One intermediate gear is to serve both the wheel drives and the brush drives of a cleaning robot: four in each robot, 200,000 a year. It turns freely on a fixed 2 mm steel pin. Let z = 0 be its lower face; the housings leave room from z = -0.2 to 6.5. All teeth are module 0.5, 20°. It is driven by an acetal motor pinion with 10 teeth, profile shift +0.3, at 12.5 mm, whose teeth cover z = 0 to 3.5 in both drives. It drives an acetal wheel that lies between z = 3 and 6: 40 teeth at 12.5 mm in one drive, 64 teeth at 18.5 mm in the other, both with a shift of -0.3. The worst torque on it is 23 mN m, the usual one 9 mN m, at up to 1,400 rpm. It must run quietly with little grease, in rooms that may be damp.

The centre distances fix the teeth: 40 on the driven wheel, and 10 on the pinion that drives the next gear. I make both in one moulding, so no joint has to carry the torque.

Both neighbours are acetal, so this gear is nylon; unlike plastics wear each other less. Nylon swells in damp air, so the teeth are thinned by 0.06 mm. The bore is 2.12 mm on the 2 mm pin, so that the gear turns freely; swelling widens it a little, by 0.03 mm at 1.6 %.

The wheel is 2.5 mm wide, which leaves 0.5 mm to the next wheel at z = 3. The pinion runs up to z = 6.3 and so covers that wheel's full width. Its teeth carry 23 mN m / 2.5 mm = 9 N, roughly 20 MPa at the root over 3 mm of contact. A shift of +0.3 thickens those ten small teeth.

A ring-shaped recess, 1 mm deep, thins the web to 1.5 mm.

The model, in CadQuery:

```python
"""First gear."""

import math
import cadquery as cq

FINE = (0.5, 10, 40)
SHIFT, GEAR_PIN = 0.3, 2
BACKLASH = {FINE: 0.06}  # off each gear's teeth and roots: room for nylon to swell by 1.6 %
FIRST_GEAR = (2.5, 6.3)


def tan(degrees):
    return math.tan(math.radians(degrees))


def teeth(stage, pinion, z=0):
    """The involute outline of a stage's pinion, with a tooth on the x axis, or of its wheel, with a gap there."""
    module, count, shift = stage[0], stage[1 if pinion else 2], SHIFT if pinion else -SHIFT
    pitch = module * count / 2
    base, tip, root = pitch * math.cos(math.radians(20)), pitch + module * (1 + shift), pitch - module * (1.25 - shift) - BACKLASH[stage]
    step = 2 * math.pi / count

    def involute(r):
        return math.sqrt(max(r / base, 1) ** 2 - 1) - math.acos(min(base / r, 1))

    def half(r):
        return (module * (math.pi / 2 + 2 * shift * tan(20)) - BACKLASH[stage]) / 2 / pitch + involute(pitch) - involute(r)

    def at(r, k, side):
        angle = (k + (not pinion) / 2) * step + side * half(r)
        return r * math.cos(angle), r * math.sin(angle)

    middle = (base + tip) / 2
    outline = cq.Workplane("XY", origin=(0, 0, z)).moveTo(*at(root, 0, -1))
    for k in range(count):
        outline = (
            outline.lineTo(*at(base, k, -1))
            .threePointArc(at(middle, k, -1), at(tip, k, -1))
            .lineTo(*at(tip, k, 1))
            .threePointArc(at(middle, k, 1), at(base, k, 1))
            .lineTo(*at(root, k, 1))
        )
        if k < count - 1:
            outline = outline.lineTo(*at(root, k + 1, -1))
    return outline.close()


stage = FINE
heights = FIRST_GEAR

wheel, whole = heights
groove = cq.Workplane("XY", origin=(0, 0, wheel - 1)).circle(7.8).circle(4.6).extrude(1)
gear = (
    teeth(stage, False)
    .extrude(wheel)
    .cut(groove)
    .union(teeth(stage, True, wheel).extrude(whole - wheel))
)

# the pin's hole, with a chamfer that leads into it from below
bore = GEAR_PIN + 0.12
gear = gear.faces("<Z").workplane(origin=(0, 0, 0)).cskHole(bore, bore + 2 * 0.4, 90)

result = gear
```
